Design the single rear foot of a 65 g toy aircraft that stands on two front legs at x = 33 and has its centre of mass at x = -6 (floor at z = 0, x forward). It hangs from a flat face 5 mm wide at z = 36.8, between x = -23.6 and -4.6, where two 1.4 mm tapping screws come through from above at x = -7.6 and -19 and reach 4.1 mm down, and a tenon 5.5 x 1.4 x 2 mm projects at x = -13.3. A screwdriver must reach a screw head at (-49.7, 39.2) along a line that runs 15 degrees aft on the way down; falls from 2 m bring up to 1.3 J, and 100,000 struts are needed a year.

The foot has to stand well behind the face it hangs from. A single bar 5 mm wide and 2.2 mm thick, with its foot 33 mm aft, would yield at about 5 N (4 mm³ x 40 MPa / 33 mm), under eight times the aircraft's weight. So I use two bars that meet at the ground, which turns most of the bending into push and pull, and a short brace between them.

That doesn't make it proof against the 2 m fall. ABS stores about 0.36 mJ/mm³ before it yields (40² / (2 x 2200)), so the strut's 1300 mm³ would take at most 0.5 J, even if all of it were fully stressed at once. The whole 1.3 J on this foot alone will bend or break it. Two screws hold it, so it can be changed, once the foam pad that is glued over the rear screw's head has been peeled off. I therefore pack a spare strut with each aircraft, and a new self-adhesive foam pad, 22 x 5 x 1 mm, to go with it. The spare comes from the same mould, which has to make 200,000 struts a year instead of 100,000.

The front bar bends round with a 5 mm radius into a flat skid that ends at x = -53. The driver's line passes about 6.5 mm behind it.

All of it lies in one plane, so it is moulded flat in ABS, parted at mid width, with one slide for the screw holes and the tenon's pocket. The top block is 3.2 mm thick, too thin for the rear screw. A round button 2.4 mm deep below it gives the thread its length.

The part in FreeCAD (millimetres):

```python
"""Rear strut. Two are made for each aircraft: one fitted, one packed as a spare."""

import math
import FreeCAD as App
import Part
from FreeCAD import Vector

WALL = 0.9  # the least that ABS fills
DRAFT, WALL_DRAFT = 1, 0.6  # the smaller in screw holes
SCREW_L = 5
PILOT_D = 1.05
BOSS_D = 3
PEG_PLAY = 0.2
KEEL_FOOT = 36.8
KEEL_TOP = 38.3
STRUT_W, STRUT_FILLET, STRUT_EDGE_R, STRUT_TOP_BAR = 5, 0.5, 0.45, (-23.6, -4.6, 33.6)
STRUT_BARS = [((-22.7, 35.2), (-41.7, 1.2), 2), ((-26.6, 27.8), (-20.5, 19.8), 1.7)]
SKID, SKID_T, SKID_KNEE_R = [(-5.7, 34.4), (-39.1, 1.1), (-52, 1.1)], 2.2, 5  # the front bar bends round into the foot
STRUT_BUTTON_X, STRUT_BUTTON_H = -19, 2.4
STRUT_SCREWS, STRUT_SEAT, TENON = (-7.6, STRUT_BUTTON_X), KEEL_FOOT + WALL, (5.5, 1.4, 2)
TENON_X = sum(STRUT_SCREWS) / 2


def lean(height, angle=DRAFT):
    return abs(height) * math.tan(math.radians(angle))


def sewn(faces):
    """The solid that these faces enclose."""
    skin = Part.Compound(faces)
    skin.sewShape()
    return Part.Solid(skin.Shells[0])


def pin(at, d, z0, z1, draft=DRAFT):
    """A round boss or hole, d across at z0, that widens toward z1."""
    base = Vector(*at, z0)
    if draft:
        return Part.makeCone(d / 2, d / 2 + lean(z1 - z0, draft), z1 - z0, base)
    return Part.makeCylinder(d / 2, z1 - z0, base)


def brick(x0, x1, y0, y1, z0, z1, draft=0):
    """A block with these sizes at z0, that widens toward z1."""
    more = lean(z1 - z0, draft)
    levels = [[Vector(x0 - g, y0 - g, z), Vector(x1 + g, y0 - g, z), Vector(x1 + g, y1 + g, z), Vector(x0 - g, y1 + g, z)] for z, g in ((z0, 0), (z1, more))]
    sides = [[levels[0][k - 1], levels[0][k], levels[1][k], levels[1][k - 1]] for k in range(4)]
    return sewn([Part.Face(Part.makePolygon(corners + corners[:1])) for corners in levels + sides])


def pilot(at, floor, mouth):
    """The cored hole for a tapping screw."""
    return pin(at, PILOT_D, floor, mouth, WALL_DRAFT)


def tenon(play, z0, z1):
    """Sets the strut in line between its screws."""
    return brick(TENON_X - (TENON[0] + play) / 2, TENON_X + (TENON[0] + play) / 2, -(TENON[1] + play) / 2, (TENON[1] + play) / 2, z0, z1, DRAFT)


def strut_holes():
    """For the two screws and the tenon."""
    return [*[pilot((x, 0), STRUT_SEAT - SCREW_L - 0.5, KEEL_TOP) for x in STRUT_SCREWS], tenon(PEG_PLAY, KEEL_FOOT - TENON[2] - 0.3, KEEL_TOP)]


def side_point(p):
    """A point of the side view, on the middle plane."""
    return Vector(p[0], 0, p[1])


def left(v):
    """v turned a quarter to the left in the side view."""
    return Vector(-v.z, 0, v.x)


def meet(one, other):
    """The point at the given distances to the left of two lines (start, end, distance)."""
    (n1, k1), (n2, k2) = [
        (n, n * side_point(a) + gap)
        for a, b, gap in (one, other)
        for n in [left((side_point(b) - side_point(a)).normalize())]
    ]
    det = n1.x * n2.z - n1.z * n2.x
    return Vector((k1 * n2.z - k2 * n1.z) / det, 0, (n1.x * k2 - n2.x * k1) / det)


def tangent_normal(one, other):
    """The outward normal of the line that runs from one round (centre, radius) to the next."""
    (c1, r1), (c2, r2) = one, other
    run = c2 - c1
    s = (r1 - r2) / run.Length
    run.normalize()
    return run * s + left(run) * math.sqrt(max(0, 1 - s * s))


def drafted_walls(rounds, y):
    """Walls from the middle plane out to y, round an outline with the material on its right.

    The outline is a list of rounds (centre, radius), joined by tangent lines. Hollow rounds have a negative radius.
    """
    def rung(centre, r, normal):
        return centre + normal * r, centre + normal * (r - lean(y)) + Vector(0, y, 0)

    normals = [tangent_normal(rounds[k - 1], rounds[k]) for k in range(len(rounds))]
    faces = []
    for k, (centre, r) in enumerate(rounds):
        start, end = normals[k], normals[(k + 1) % len(rounds)]
        a, b = rung(*rounds[k - 1], start)
        d, c = rung(centre, r, start)
        if (d - a).Length > 1e-6:  # some rounds touch, with no line between
            faces.append(Part.Face(Part.makePolygon([a, b, c, d, a])))
        sign = math.copysign(1, r)
        turn = sign * (math.atan2(start.z, start.x) - math.atan2(end.z, end.x)) % (2 * math.pi)
        faces.append(Part.makeLine(d, c).revolve(centre, Vector(0, sign, 0), math.degrees(turn)))
    return faces


def strut_outlines():
    """The outer outline and the two windows, with every inner corner filleted."""
    back, front, foot = STRUT_TOP_BAR
    f, corner_r, skid_r = STRUT_FILLET, 0.7, SKID_T / 2
    (a, b, thickness), (c, d, brace_thickness) = STRUT_BARS
    bar_r, brace_r = thickness / 2, brace_thickness / 2

    # the top bar's lower front corner stands just proud of the skid's round end
    skid_end = side_point(SKID[0])
    bar_corner = Vector(front - corner_r, 0, foot + corner_r)
    step = bar_corner - skid_end
    along = (step.Length**2 + (skid_r + f) ** 2 - (corner_r + f) ** 2) / (2 * step.Length)
    step.normalize()
    nick = skid_end + step * along - left(step) * math.sqrt((skid_r + f) ** 2 - along**2)

    outer = [
        (Vector(back + corner_r, 0, KEEL_FOOT - corner_r), corner_r),
        (Vector(front - corner_r, 0, KEEL_FOOT - corner_r), corner_r),
        (bar_corner, corner_r),
        (nick, -f),
        (skid_end, skid_r),
        (meet((SKID[0], SKID[1], -SKID_KNEE_R), (SKID[1], SKID[2], -SKID_KNEE_R)), SKID_KNEE_R + skid_r),
        (side_point(SKID[2]), skid_r),
        (meet((a, b, -bar_r - SKID_KNEE_R), (SKID[1], SKID[2], -skid_r - SKID_KNEE_R)), -SKID_KNEE_R),
        (meet((a, b, -bar_r - f), ((back, foot), (back, KEEL_FOOT), f)), -f),
    ]

    under_top = ((back, foot), (front, foot), -f)
    bar = (a, b, bar_r + f)
    skid = (SKID[0], SKID[1], -skid_r - f)
    above, below = (c, d, brace_r + f), (c, d, -brace_r - f)
    upper = [(meet(*pair), -f) for pair in ((under_top, bar), (bar, above), (above, skid), (skid, under_top))]
    lower = [(meet(*pair), -f) for pair in ((below, bar), (bar, skid), (skid, below))]
    return [outer, upper, lower]


def make_rear_strut():
    foot = STRUT_TOP_BAR[2]
    faces = []
    for y in (-STRUT_W / 2, STRUT_W / 2):
        rims = []
        for rounds in strut_outlines():
            walls = drafted_walls(rounds, y)
            rims.append(Part.Wire([e for wall in walls for e in wall.Edges if all(abs(v.Y - y) < 1e-6 for v in e.Vertexes)]))
            faces += walls
        faces += Part.makeFace(rims, "Part::FaceMakerBullseye").Faces
    strut = sewn(faces)
    strut = strut.makeFillet(STRUT_EDGE_R, [e for e in strut.Edges if abs(e.CenterOfMass.y) > STRUT_W / 2 - 0.001])

    button = pin((STRUT_BUTTON_X, 0), BOSS_D, foot - STRUT_BUTTON_H, foot + 1, 0)
    button = button.makeFillet(1, [e for e in button.Edges if abs(e.CenterOfMass.z - (foot - STRUT_BUTTON_H)) < 0.001])
    return strut.fuse(button).cut(strut_holes())


result = make_rear_strut()
Part.show(result)
```
